Between the motor's worm and the last gear of a small track drive runs this double gear. Two go into each window cleaning robot, 200,000 a year.

- It turns on a fixed steel pin, 3 mm across. Faces at 3 mm and 17.6 mm from the frame (the datum) limit it along the pin.
- Worm: brass, one start, right hand, module 0.6, pitch diameter 8 mm. Its axis crosses 13.6 mm from the pin, at 14.5 mm from the frame. It turns at up to 8,000 rpm.
- Output gear: sintered steel, 30 straight teeth, module 0.8, 20°, profile shift −0.3. Its axis is 16.8 mm from the pin, and its teeth lie from 4.6 to 11.1 mm.
- Peak torque on this part: 0.28 N m.
- PTFE grease in a closed case, 21.8 mm wide round the larger gear. Quiet running matters.

The distances fix the teeth: 32 for the worm and 12 for the output gear. Acetal runs quietly on brass and steel, and one moulding joins both gears without a key.

The wheel is 5 mm wide, centred on the worm, with a helix of 4.3° to match the worm's lead. I mould it as a blank and hob its teeth from the bore, so that they run true. A recess leaves a 2 mm web, which keeps the moulding even.

The pinion is 7.5 mm long and in mid-float overlaps its mate at both ends; pushed against the far face, it falls 0.2 mm short at the frame's end. A shift of +0.3 thickens its few teeth. At the peak they carry 58 N (0.28 N m over 4.8 mm) on at least 6.3 mm of width, near 40 MPa if the load lies evenly; that is high for acetal and fit only for short peaks.

The bore is parallel, 3.15 mm through its whole length; acetal slips off a polished core pin. A bore that bears only under the wheel, from 10 to 17.3 mm from the frame, and widens from there for the core pin fails the pinion: in one direction of drive the forces on both gears add up to a push at about 6.5 mm. The part then tips by the taper's 0.6°, which is 0.07 mm across the pinion's teeth, and their load gathers at one end, well over the 40 MPa. The parallel bore reaches past that push on both sides. Its play of 0.15 mm still lets the part lean by about 0.02 mm across the teeth, as worm and output gear push in different directions, so at the peak one end carries somewhat more than the 40 MPa. The part is 14 mm long, which leaves 0.6 mm of float.

The part in FreeCAD (millimetres):

```python
"""Cluster gear. Worm wheel and pinion in one; the wheel's teeth are a right-hand helix of the worm's lead angle."""

import math
import FreeCAD as App
import Part
from FreeCAD import Vector

THIN = 2
DRAFT = 1
LEAD_IN = 0.4
SPUR_MODULE = 0.8
PINION_TEETH = 12
SPUR_SHIFT = 0.3
SPUR_ANGLE = 20
BACKLASH = 0.08
WORM_MODULE = 0.6
WHEEL_TEETH = 32
WORM_PITCH_D = 8
PRESSURE_ANGLE = 20
LEAD_ANGLE = math.degrees(math.atan(WORM_MODULE / WORM_PITCH_D))
PINION_ZS = (4.5, 12)
WHEEL_ZS = (12, 17)
GEAR_HUB_ZS = (3.3, 16.5)
CLUSTER_PIN = (3, 20)


def tan(degrees):
    return math.tan(math.radians(degrees))


def polar(radius, degrees):
    return Vector(radius * math.cos(math.radians(degrees)), radius * math.sin(math.radians(degrees)), 0)


def peg(d, z0, z1, draft=DRAFT):
    """Round boss or cored hole, d across at z0 and narrowing toward z1."""
    high = abs(z1 - z0)
    return Part.makeCone(d / 2, d / 2 - high * tan(draft), high, Vector(0, 0, z0), Vector(0, 0, math.copysign(1, z1 - z0)))


def bore(d, z0, z1, lead_in=LEAD_IN):
    """Parallel hole from z0 up to z1, with a lead-in at z0."""
    hole = Part.makeCylinder(d / 2, z1 - z0, Vector(0, 0, z0))
    return hole.fuse(peg(d + 2 * lead_in, z0, z0 + lead_in, 45))


def gear_outline(module, teeth, shift, first):
    """Involute teeth, the first of them at that angle."""
    pitch, alpha = module * teeth / 2, math.radians(PRESSURE_ANGLE)
    base, tip, root = pitch * math.cos(alpha), pitch + module * (1 + shift), pitch - module * (1.25 - shift)
    thick = module * (math.pi / 2 + 2 * shift * math.tan(alpha)) - BACKLASH

    def flank(r, middle, side):
        roll = math.acos(min(base / r, 1))
        return polar(r, middle + side * math.degrees(thick / 2 / pitch + math.tan(alpha) - alpha - math.tan(roll) + roll))

    start = max(base, root + 0.2)
    edges = []
    for middle in (first + k * 360 / teeth for k in range(teeth)):
        rise = [flank(r, middle, -1) for r in (root, start, (start + tip) / 2, tip)]
        fall = [flank(r, middle, 1) for r in (tip, (start + tip) / 2, start, root)]
        edges += [
            Part.LineSegment(rise[0], rise[1]).toShape(),
            Part.Arc(*rise[1:]).toShape(),
            Part.LineSegment(rise[3], fall[0]).toShape(),
            Part.Arc(*fall[:3]).toShape(),
            Part.LineSegment(fall[2], fall[3]).toShape(),
            Part.LineSegment(fall[3], flank(root, middle + 360 / teeth, -1)).toShape(),
        ]
    return Part.Wire(edges)


(low, high), hub = WHEEL_ZS, CLUSTER_PIN[0] + 3.6
twist = math.degrees((high - low) * tan(LEAD_ANGLE) / (WORM_MODULE * WHEEL_TEETH / 2))
teeth = gear_outline(WORM_MODULE, WHEEL_TEETH, 0, 90 + 180 / WHEEL_TEETH - twist / 2)

spine = Part.Wire([Part.LineSegment(Vector(0, 0, 0), Vector(0, 0, high - low)).toShape()])
helix = Part.Wire(Part.makeHelix(360 / twist * (high - low), high - low, 1).Edges)
sweep = Part.BRepOffsetAPI.MakePipeShell(spine)
sweep.setAuxiliarySpine(helix, True, 0)
sweep.add(teeth)
sweep.build()
sweep.makeSolid()
wheel = sweep.shape()
wheel.translate(Vector(0, 0, low))
wheel = wheel.cut(peg(WORM_MODULE * (WHEEL_TEETH - 8), high, low + THIN))

pinion = Part.Face(gear_outline(SPUR_MODULE, PINION_TEETH, SPUR_SHIFT, SPUR_ANGLE + 180 + 180 / PINION_TEETH))
pinion = pinion.extrude(Vector(0, 0, PINION_ZS[1] - PINION_ZS[0]))
pinion.translate(Vector(0, 0, PINION_ZS[0]))

gear = wheel.multiFuse([
    peg(hub, low + THIN, high + 0.3),
    pinion,
    peg(hub, PINION_ZS[0], GEAR_HUB_ZS[0]),
])
gear = gear.cut(bore(CLUSTER_PIN[0] + 0.15, GEAR_HUB_ZS[0], high + 0.3))  # without draft, so that it bears under the pinion too

result = gear
Part.show(result)
```
